This is the main body of a linear actuator for a prosthetic ankle. Heights z run up the axis from the lower rod end's centre at mid-stroke.

- A guide tube screws in from below, M36 × 1, with its shoulder at z = 139.
- Two 17 × 6 mm bearings lie between z = 183.5 and 195.5 and take 1,200 N either way, or 1,800 N when the brake holds. A steel plate, 34.6 mm across and 2 mm thick, closes on them from below at z = 183.5, under the motor screws' heads.
- A 36 mm motor hangs from z = 216.5 upward on a spacer, 36.5 mm across, that starts at z = 197. Four M3 screws on a 28 mm circle come up from below. A 2 mm pin at 14 mm radius, pressed in from above, lines up plate and spacer with the screws' holes.
- A collar sits at z = 247.5, with a 39 mm register and six M2.5 screws on 46 mm.
- Magnetic switches outside read a magnet that travels inside at 15.7 mm radius. Their cover fits a 40 mm cylinder and has a 2.8 mm peg at z = 212.
- A second actuator stands 58 mm away.
- Ten a year.

The switches read through the wall, so the metal must be non-magnetic. Nearly everything is round about one axis, which makes it a lathe part in 6061, anodised, with the small holes drilled in a jig.

A web 13.5 mm thick divides the bore. The bearings sit in it from below against a lip 1.5 mm thick with a 14 mm hole. At 1,800 N the lip's seat, 73 mm², sees 25 MPa. The bearings stand 0.1 mm out of the web, so that the plate below clamps them and takes the downward load. The motor screws and pin pass through the same web, but the screws have 0.4 mm of play and only clamp. The spacer centres the motor in its bore, with 0.1 mm of play, so that bore must run true with the bearings' seat.

Below the web the bore is 35 mm, which leaves a 2.5 mm wall. Above it the 36.6 mm motor bore leaves 1.7 mm: 205 mm², or 9 MPa at 1,800 N. The top flange is 51 mm across and 7 mm thick, for the M2.5 threads, and keeps 7 mm from the other actuator.

The model, in CadQuery:

```python
"""Barrel."""

import cadquery as cq

PRESS = 0.02  # a seat is reamed so much under its m6 pin
CLEAR = {2.5: 2.9, 3: 3.4, 4: 4.5, 5: 5.5, 6: 6.6}  # clearance holes
BARREL_D, BARREL_END, BARREL_THREAD, BARREL_TAP = 40, 139, 36, 8
FLANGE_D = 51
FLANGE_Z = 240.5
COLLAR_Z = 247.5
FLANGE_PCD, FLANGE_SCREWS, REGISTER_D, REGISTER_H = 46, 6, 39, 1.5
WEB_Z = 183.5
WEB_TOP = 197
WEB_HOLE = 14
BEARING_D = 17
BEARING_W = 6
MOTOR_BORE = 36.6
WEB_PIN = 2
WEB_PIN_AT = (14, 0)
MOTOR_PCD = 28
COVER_PEG = 3
COVER_PEG_Z = 212

BEARING_TOP = WEB_Z + 2 * BEARING_W
BARREL_OUT = [(BARREL_D / 2 - 0.5, BARREL_END), (BARREL_D / 2, BARREL_END + 0.5), (BARREL_D / 2, FLANGE_Z), (FLANGE_D / 2 - 0.3, FLANGE_Z), (FLANGE_D / 2, FLANGE_Z + 0.3), (FLANGE_D / 2, COLLAR_Z - 0.3), (FLANGE_D / 2 - 0.3, COLLAR_Z),
              (REGISTER_D / 2 - 0.02, COLLAR_Z), (REGISTER_D / 2 - 0.02, COLLAR_Z + REGISTER_H - 0.5), (REGISTER_D / 2 - 0.3, COLLAR_Z + REGISTER_H - 0.2)]
BARREL_IN = [(BARREL_THREAD / 2, BARREL_END), (BARREL_THREAD / 2, BARREL_END + BARREL_TAP), (BARREL_THREAD / 2 - 0.5, BARREL_END + BARREL_TAP), (BARREL_THREAD / 2 - 0.5, WEB_Z + 0.1), (BEARING_D / 2 + 0.3, WEB_Z + 0.1), (BEARING_D / 2, WEB_Z + 0.4),
             (BEARING_D / 2, BEARING_TOP), (WEB_HOLE / 2, BEARING_TOP), (WEB_HOLE / 2, WEB_TOP), (MOTOR_BORE / 2, WEB_TOP), (MOTOR_BORE / 2, COLLAR_Z + REGISTER_H - 0.2)]

web = cq.Workplane("XY", origin=(0, 0, WEB_TOP))
collar = cq.Workplane("XY", origin=(0, 0, COLLAR_Z))

motor_holes = web.polarArray(MOTOR_PCD / 2, 45, 360, 4).circle(CLEAR[3] / 2).extrude(WEB_Z - WEB_TOP)
flange_holes = collar.polarArray(FLANGE_PCD / 2, 30, 360, FLANGE_SCREWS).circle(2.5 / 2).extrude(FLANGE_Z - COLLAR_Z)
web_pin = web.center(*WEB_PIN_AT).circle((WEB_PIN - PRESS) / 2).extrude(WEB_Z - WEB_TOP)
# locates the limit cover
cover_peg = cq.Workplane("XZ", origin=(0, BARREL_D / 2, COVER_PEG_Z)).circle(COVER_PEG / 2).extrude(3)

barrel = (
    cq.Workplane("XZ")
    .polyline([*BARREL_OUT, *reversed(BARREL_IN)])
    .close()
    .revolve(360, (0, 0, 0), (0, 1, 0))
    .cut(motor_holes)
    .cut(flange_holes)
    .cut(web_pin)
    .cut(cover_peg)
)

result = barrel
```
